Design the forward middle length of a small cargo aircraft's fuselage skin, from y = −100 to 260. Measure x from the centreline toward the aircraft's left, y aft from the wing's leading edge, z up from the runway.

- Section: half width 121 growing to 125 mm; belly from z = 201 down to 175. Wing stubs run out to x = ±168.
- The nose cowl's lip enters 10 mm at the front. Another shell butts at the rear, over a frame.
- A cargo drawer's door closes flush in the right side: y −87.5 to 259.5, z 297 to 410.
- Below: a 23.5 mm spring at (0, 8), a key's way at (28, 8), and a hatch of 91.2 × 73.2 centred on (0, −46).
- A 130 g lidar hangs at (0, 100), flange top z = 177. Its 46 mm body reaches up inside; four screws sit on a 32 mm radius. At 4 g it pulls 5 N.

It slides over finished frames from the front. Outdoor use; 5 a year.

The skin has to blend a rounded fuselage into two wing stubs, and only five are needed a year. I print it in PA12 powder, which needs no mould for this double curvature. Frames inside carry the main loads, so a 1.2 mm wall will do. Paint seals it.

The doorway leaves 0.5 mm round the door at the front, top and bottom. I run it right out through the rear edge, so the neighbouring shell and its frame close that side. A thin bridge there would only break in handling.

The belly gets a 28 mm hole for the spring, an 8 mm hole for the key and a 92 × 74 mm hatch opening, which leaves 0.4 mm all round. The lidar gets a flat printed seat, 76 mm across with a 2 mm floor and a 47 mm hole. Four bosses, 8 mm high, take its tapping screws, because the bare skin is too thin to hold a thread.

The part in CadQuery (millimetres):

```python
"""Front body."""

import math
import cadquery as cq

PLY = 6
WALL = 1.2
PILOT = 2.3  # for tapping screws of 2.9
ROOT_X = 168
CHORD, WING_Z, WING_TILT, EDGE_T = 540, 425, -1.5, 1.4
FLAT_FROM = 64
WING_ARCS = [(300, 8.5), (50, 14), (11, 113), (60, 14), (200, 18), (650, 16.5), (1400, 4)]  # radius, angle
ARC_LAND = 1  # flat between two rolled arcs
REFLEX, REFLEX_R = 15.5, 90  # the underside turns up to the trailing edge, so that the small tail can trim the wing
BACK_SLOPE = sum(angle for _, angle in WING_ARCS) - 180
WEDGE = BACK_SLOPE + REFLEX
SPAR_Y = 171
STEERING_REACH = 28
FUSELAGE = [
    (-444, 40, 288, 383, 2.6, 2.6, 338),
    (-432, 53, 276, 393, 2.6, 2.6, 336),
    (-400, 65, 264, 402, 2.5, 2.6, 335),
    (-300, 92, 241, 425, 2.5, 2.6, 336),
    (-200, 110, 220, 444, 2.6, 2.6, 338),
    (-100, 121, 201, 458, 2.7, 2.7, 341),
    (0, 124, 189, 468, 3.0, 2.9, 343),
    (120, 125, 179, 474, 3.1, 3.3, 343),
    (260, 125, 175, 478, 3.1, 3.6, 343),
    (420, 124, 177, 484, 3.0, 3.6, 345),
    (550, 118, 206, 488, 2.8, 3.3, 361),
    (700, 94, 277, 484, 2.6, 2.8, 395),
    (850, 60, 356, 479, 2.4, 2.4, 425),
    (960, 32, 416, 475, 2.2, 2.2, 447),
    (998, 17, 442, 472, 2.1, 2.1, 457),
    (1007, 7, 454, 467, 2, 2, 461),
]
COWL_SEAM = -100
MID_SEAM = 260
TAIL_SEAM = 628
ROOT_BLEND = (24, 42)  # reach of the fillet between wing and fuselage, at the leading edge and aft
NOSE_HATCH = (92, 74)
NOSE_HATCH_Y = -46
NOSE_FRAME_Y = -90
UPPER_PLATE = (246, PLY, 82, 26)
DOOR_Y, DOOR_Z, DOOR_GAP = (NOSE_FRAME_Y + 2.5, MID_SEAM - 0.5), (297, 410), 0.5  # the door is the fuselage's own skin, and closes on two frames
NOSE_LEG_Y = 8
SPRING_HOLE = 28  # in the belly
LIDAR_Y, LIDAR_Z, LIDAR_D, LIDAR_PAD, LIDAR_SCREW = 100, 177, 50, 76, 32


def heading_of(degrees):
    return cq.Vector(math.cos(math.radians(degrees)), math.sin(math.radians(degrees)))


def strip_arcs(start, heading, steps):
    """Arcs of a strip that turns right, as centre, radius, middle heading and half angle, and the strip's end. A step is a length, or (radius, angle)."""
    arcs, point = [], start
    for step in steps:
        if isinstance(step, tuple):
            radius, angle = step
            centre = point + heading_of(heading - 90) * radius
            arcs.append((centre, radius, heading + 90 - angle / 2, angle / 2))
            point = centre + heading_of(heading + 90 - angle) * radius
            heading -= angle
        else:
            point = point + heading_of(heading) * step
    return arcs, point


WING_NOSE = [step for arc in WING_ARCS for step in (arc, ARC_LAND)][:-1]
WING_CREST = strip_arcs(cq.Vector(FLAT_FROM, 0), 180, WING_NOSE)[1]
EDGE_UNDER = cq.Vector(CHORD, WING_CREST.y - (CHORD - WING_CREST.x) * math.tan(math.radians(BACK_SLOPE)) - EDGE_T)
WEDGE_TIP = EDGE_UNDER + heading_of(REFLEX) * (EDGE_T * math.cos(math.radians(BACK_SLOPE)) / math.sin(math.radians(WEDGE)))
WEDGE_AXIS = REFLEX - WEDGE / 2
KNEE = cq.Vector(CHORD - EDGE_UNDER.y / math.tan(math.radians(REFLEX)), 0)
KNEE_RUN = REFLEX_R * math.tan(math.radians(REFLEX / 2))


def interval(values, x):
    """Index of the last of the rising values that is not above x."""
    return sum(value <= x for value in values) - 1


FUSELAGE_Y = [row[0] for row in FUSELAGE]
RATES = [[(v - u) / (b[0] - a[0]) for u, v in zip(a, b)] for a, b in zip(FUSELAGE, FUSELAGE[1:])]
SLOPES = [RATES[0], *([2 * p * q / (p + q) if p * q > 0 else 0 for p, q in zip(a, b)] for a, b in zip(RATES, RATES[1:])), RATES[-1]]


def fuselage_row(y):
    """The row at y, on smooth curves through the given ones."""
    k = min(max(interval(FUSELAGE_Y, y), 0), len(RATES) - 1)
    h = FUSELAGE_Y[k + 1] - FUSELAGE_Y[k]
    t = min(max((y - FUSELAGE_Y[k]) / h, -0.1), 1.1)
    a, b, p, q = (1 + 2 * t) * (1 - t) ** 2, t * t * (3 - 2 * t), t * (1 - t) ** 2 * h, t * t * (t - 1) * h
    return [a * u + b * v + p * s + q * r for u, v, s, r in zip(FUSELAGE[k], FUSELAGE[k + 1], SLOPES[k], SLOPES[k + 1])]


def off_fuselage(x, y, z):
    """How far a point lies outside the plain fuselage."""

    def size(row):
        _, half, bottom, top, above, below, mid = row
        high, n = (top - mid, above) if z > mid else (mid - bottom, below)
        u, v = abs(x) / half + 1e-9, abs(z - mid) / high + 1e-9
        scale = (u**n + v**n) ** (1 / n)
        return scale, math.hypot((u / scale) ** (n - 1) / half, (v / scale) ** (n - 1) / high)

    scale, across = size(fuselage_row(y))
    along = (size(fuselage_row(y + 0.1))[0] - scale) / 0.1
    return (scale - 1) / math.hypot(across, along / max(scale, 1))


def wing_circles(tail_radius):
    """Centre, radius, middle direction and half angle of the section's arcs, with a round trailing edge."""
    rise = (WEDGE_TIP - KNEE).Length - KNEE_RUN
    path = [rise, (REFLEX_R, REFLEX), KNEE.x - KNEE_RUN - FLAT_FROM, *WING_NOSE]
    circles, _ = strip_arcs(WEDGE_TIP, 180 + REFLEX, path)
    tail = WEDGE_TIP - heading_of(WEDGE_AXIS) * (tail_radius / math.sin(math.radians(WEDGE / 2)))
    circles.append((tail, tail_radius, WEDGE_AXIS, (180 - WEDGE) / 2))
    tilt = heading_of(WING_TILT)
    return [
        (c.x * tilt.x - c.y * tilt.y, c.x * tilt.y + c.y * tilt.x + WING_Z, r, math.radians(way + WING_TILT), math.radians(half))
        for c, r, way, half in circles
    ]


def off_wing(y, z, circles):
    """How far a point lies outside the wing."""
    return max(
        math.hypot(y - cy, z - cz) * math.cos(max(abs(math.remainder(math.atan2(z - cz, y - cy) - way, math.tau)) - half, 0)) - radius
        for cy, cz, radius, way, half in circles
    )


def blend(a, b, reach):
    """The nearer of two faces, with a fillet between them."""
    return min(a, b) - max(reach - abs(a - b), 0) ** 2 / (4 * reach)


def off_skin(x, y, z, circles):
    """How far a point lies outside the centre section; the fuselage is rounded off beyond both of its seams."""
    ends = max(COWL_SEAM - 75 - y, y - TAIL_SEAM - 75)
    reach = ROOT_BLEND[0] + (ROOT_BLEND[1] - ROOT_BLEND[0]) * math.sin(math.pi / 2 * min(max(y / SPAR_Y, 0), 1)) ** 2
    return blend(-blend(-off_fuselage(x, y, z), -ends, 60), off_wing(y, z, circles), reach)


def crossing(outside, low, high):
    """Where outside(t) turns positive between low and high."""
    for _ in range(17):
        middle = (low + high) / 2
        low, high = (low, middle) if outside(middle) > 0 else (middle, high)
    return (low + high) / 2


def closed_spline(points):
    """A smooth ring through the points, in two halves."""
    points = [cq.Vector(*point) for point in points]
    count = len(points)
    ways = [((points[(k + 1) % count] - points[k - 1]) * 8 - points[(k + 2) % count] + points[k - 2]) * (1 / 12) for k in range(count)]
    step = count // 2
    runs = [[k % count for k in range(first, first + step + 1)] for first in (0, step)]
    return cq.Wire.assembleEdges(
        [
            cq.Edge.makeSpline([points[k] for k in run], tangents=[ways[run[0]], ways[run[-1]]], parameters=list(range(step + 1)), scale=False)
            for run in runs
        ]
    )


def between(start, end, count):
    return [start + (end - start) * k / (count - 1) for k in range(count)]


def centre_section(inset, tail_radius, around=100, across=24):
    """Fuselage, root fillets and wing stubs as one loft, from the left wing over the keel line to the right one."""
    circles = wing_circles(tail_radius)
    (y0, z0, nose, *_), (y1, z1, *_) = min(circles[:-1], key=lambda circle: circle[2]), circles[-1]
    y0 -= nose / 2
    half_chord, lines = (y1 - y0) / 2, []
    for k in range(around):
        turn = math.tau * (k / around - 0.33)
        turn -= 0.27 * math.sin(2 * turn)

        def place(out):
            along = math.hypot(half_chord, out) * math.cos(turn)
            return (y0 + y1) / 2 + along, (z0 + z1) / 2 + along * (z1 - z0) / (y1 - y0) + out * math.sin(turn)

        def on_skin(way):
            dx, out = way[0] / math.hypot(*way), way[1] / math.hypot(*way)
            t = crossing(lambda t: off_skin(dx * t, *place(out * t), circles) + inset, 1, 460)
            return dx * t, out * t

        rib = crossing(lambda out: off_wing(*place(out), circles) + inset, 0, 80)
        keel = on_skin((0, 1))[1]
        rough = [(ROOT_X, rib), *(on_skin((ROOT_X * math.cos(a), rib + keel * math.sin(a))) for a in between(0, math.pi / 2, 40)[1:])]
        for _ in range(2):  # even steps along the skin, closer near the wing
            run = [0.0]
            for a, b in zip(rough, rough[1:]):
                run.append(run[-1] + math.dist(a, b))
            spots = [run[-1] * (0.45 * t + 0.55 * t * t) for t in between(0, 1, across + 1)[1:-1]]
            ways = [[u + (v - u) * (s - run[i]) / (run[i + 1] - run[i]) for u, v in zip(rough[i], rough[i + 1])] for s in spots for i in [interval(run, s)]]
            rough = [rough[0], *map(on_skin, ways), (0, keel)]
        stub = [(ROOT_X + 6 * j, rib) for j in range(5, 0, -1)]
        lines.append([(x, *place(out)) for x, out in stub + rough])
    left = list(zip(*lines))
    right = [[(-x, y, z) for x, y, z in ring] for ring in left[-2::-1]]
    return cq.Solid.makeLoft([closed_spline(ring) for ring in left + right])


def centre_shell():
    """The skin between the outer loft and the inner one, open toward both wings."""
    outer, inner = (cq.Workplane(obj=centre_section(*sizes)) for sizes in ((0, 1.3), (WALL, 3.4)))
    rims = [cq.Face.makeFromWires(outer.faces(end).val().outerWire(), [inner.faces(end).val().outerWire()]) for end in ("<X", ">X")]
    skins = outer.faces("%BSPLINE").vals() + inner.faces("%BSPLINE").vals()
    return cq.Workplane(obj=cq.Solid.makeSolid(cq.Shell.makeShell(skins + rims)))


def block(xs, ys, zs):
    """A box between two values on each axis."""
    return cq.Workplane("XY", origin=(xs[0], ys[0], zs[0])).box(xs[1] - xs[0], ys[1] - ys[0], zs[1] - zs[0], centered=False)


def centre_length(y0, y1):
    """The centre section's shell between two seams."""
    return centre_shell().intersect(block((-ROOT_X, ROOT_X), (y0, y1), (0, 1000)))


def inside(ends, by):
    return ends[0] + by, ends[1] - by


body = centre_length(COWL_SEAM, MID_SEAM)
body = body.cut(block((-ROOT_X, 0), (DOOR_Y[0] - DOOR_GAP, MID_SEAM + 1), inside(DOOR_Z, -DOOR_GAP)))  # the drawer's doorway

# openings in the belly
spring_hole = cq.Workplane("XY").center(0, NOSE_LEG_Y).circle(SPRING_HOLE / 2).extrude(UPPER_PLATE[0])
key_hole = cq.Workplane("XY").center(STEERING_REACH, NOSE_LEG_Y).circle(4).extrude(UPPER_PLATE[0])  # for the key of the steering arm's screw
nose_hatch = cq.Workplane("XY").center(0, NOSE_HATCH_Y).rect(*NOSE_HATCH).extrude(UPPER_PLATE[0]).edges("|Z").fillet(8)
body = body.cut(spring_hole).cut(key_hole).cut(nose_hatch)

# seat for the lidar
seat = cq.Workplane("XY", origin=(0, LIDAR_Y, LIDAR_Z))
body = (
    body.union(seat.circle(LIDAR_PAD / 2).extrude(8))
    .cut(seat.workplane(offset=2).circle(LIDAR_PAD / 2 - WALL).extrude(10))
    .cut(seat.circle(LIDAR_D / 2 - 1.5).extrude(3, both=True))
    .union(seat.polarArray(LIDAR_SCREW, 45, 360, 4).circle(3.5).extrude(8))
    .cut(seat.polarArray(LIDAR_SCREW, 45, 360, 4).circle(PILOT / 2).extrude(10, both=True))
)

result = body
```
